- Hangs the motor drive of a scissor lift stage between two pairs of arms, which turn on its ends.
- Datum: block centre; x along the screw, y along the arms' pivot axis, z up.
- Arms each side: reamed 8 mm holes at y 39 to 49 and 49.5 to 59.5. A 1.1 mm spring and shim sit inside the inner arm, a 0.5 mm shim and an ISO 7040 M6 locknut, up to 8 mm high, outside the outer.
- Drive housing: meets the block at x 8, with a 15.96 mm spigot 3 long and four M4 screws at y ±14, z ±5.
- Two 9.98 mm rods along x at y ±25, held fast.
- An M12 screw turns along the x axis. Its thread ends at x −10, and a 10.5 mm neck runs on through the block.
- A polyurethane buffer, 18.1 x 10 long, must end at x −13.3.
- Room: z within ±14.
- Worst load each side: 700 N up on one arm, 700 N down on the other.
- 120 a year.

The two opposed arm forces act 10.5 mm apart, so each end sees 7.4 N·m. On an 8 mm journal that is 147 MPa. Aluminium would keep a margin of less than two, so I use free-cutting steel and make block and trunnions in one piece, with no joint at the root.

The body is milled to 16 x 70 x 20 mm, which leaves 4 mm above and below. The ends are then turned: a 14 mm boss to y 37.9, where the spring sits, a 7.985 mm journal to y 59.5, and an M6 end. The locknut tightens on the journal's shoulder and leaves the arms free. As drawn, the M6 end is too short: shim and nut take up to 8.5 mm and it has 7.5, so it can stop 1 mm inside the nut, where the nylon ring may not lock. It must grow to 9.5 mm, which brings its full thread through the nut.

A 16 mm seat, 3.5 mm deep, centres the housing on the 13 mm screw passage. The opposite face has an 18 mm seat, 4.7 mm deep, which grips the buffer and leaves 5.3 mm standing out. An M4 thread from above meets each rod bore for a set screw.

The model, in CadQuery:

```python
"""Drive block, about its centre. Here z runs along the screw toward the housing, and x points down."""

import cadquery as cq

PIVOT_D = 8
PLAY = 0.015  # of a journal in its hole, H7/g6
LEAD_IN = 0.3
EDGE = 0.5
ARM_T = 10
WASHER_T = 0.5
WAVE_H = 0.6
INNER_Y = 39  # inner face of the inner layer
OUTER_Y = INNER_Y + ARM_T + WASHER_T  # inner face of the outer layer
SHOULDER_Y = OUTER_Y + ARM_T
SPRING_ROOM = WAVE_H + WASHER_T  # the wave washer and the shim that it pushes on
SEAT_Y = INNER_Y - SPRING_ROOM
ROD_D = 10
DRIVE_ROD_Y = 25
BLOCK_L, BOSS_D = 70, 14
MID_H = 20
DRIVE_T = 16
PIVOT_END = 7.5  # M6 beyond the shoulder; must become 9.5 to reach through its locknut
RELIEF_W, RELIEF_D, THREAD_LEAD = 1.5, 4.7, 0.7
BUFFER_D = 18
HIGH_BUFFER_SINK = 4.7
SCREW_CLEAR = 13
SPIGOT_D = 16
SPIGOT_L = 3
BLOCK_SCREW = (14, 5)  # four screws draw the housing onto the block


def turned(profile, plane="XZ"):
    """A solid of revolution about the plane's vertical axis from (radius, height) corners."""
    return cq.Workplane(plane).polyline(profile).close().revolve(360, (0, 0, 0), (0, 1, 0))


def bore(d, depth, through=False):
    """Cutter for a fitting hole that runs down from z = 0, with a lead-in at each mouth."""
    r = d / 2
    far = [(r, LEAD_IN - depth), (r + LEAD_IN, -depth)] if through else [(r, -depth)]
    return turned([(0, 0), (r + LEAD_IN, 0), (r, -LEAD_IN), *far, (0, -depth)])


def threaded_end(shoulder):
    """Corners of a journal's shoulder, thread relief and M6 end."""
    r, tip = (PIVOT_D - PLAY) / 2, shoulder + PIVOT_END
    return [(r, shoulder - LEAD_IN), (r - LEAD_IN, shoulder), (RELIEF_D / 2, shoulder), (RELIEF_D / 2, shoulder + RELIEF_W),
            (6 / 2, shoulder + RELIEF_W), (6 / 2, tip - THREAD_LEAD), (6 / 2 - THREAD_LEAD, tip), (0, tip)]


def cross_block(thick, high, rod_y, rod_hole):
    """A bar along y. The rods run along z, and x is its height."""
    body = cq.Workplane("XY").box(high, BLOCK_L, thick)
    for side in (-1, 1):
        body = body.cut(bore(rod_hole, thick, True).translate((0, side * rod_y, thick / 2)))
    return body


def middle_block(thick):
    """With a boss and a trunnion for two arms on each end."""
    trunnion = turned([(0, BLOCK_L / 2), (BOSS_D / 2, BLOCK_L / 2), (BOSS_D / 2, SEAT_Y), ((PIVOT_D - PLAY) / 2, SEAT_Y),
                       *threaded_end(SHOULDER_Y)], "XY")
    return cross_block(thick, MID_H, DRIVE_ROD_Y, ROD_D).union(trunnion).union(trunnion.mirror("XZ"))


spigot_bore = bore(SPIGOT_D, SPIGOT_L + EDGE).translate((0, 0, DRIVE_T / 2))
buffer_bore = bore(BUFFER_D, HIGH_BUFFER_SINK).rotate((0, 0, 0), (1, 0, 0), 180).translate((0, 0, -DRIVE_T / 2))
cross_holes = (
    cq.Workplane("YZ")
    .pushPoints([(-DRIVE_ROD_Y, 0), (DRIVE_ROD_Y, 0)])
    .circle(4 / 2)
    .extrude(-MID_H)
)

result = (
    middle_block(DRIVE_T)
    .faces(">Z")
    .workplane(origin=(0, 0, 0))
    .hole(SCREW_CLEAR)
    .faces(">Z")
    .workplane(origin=(0, 0, 0))
    .rarray(2 * BLOCK_SCREW[1], 2 * BLOCK_SCREW[0], 2, 2)
    .hole(4)
    .cut(spigot_bore)
    .cut(buffer_bore)
    .cut(cross_holes)
)
```
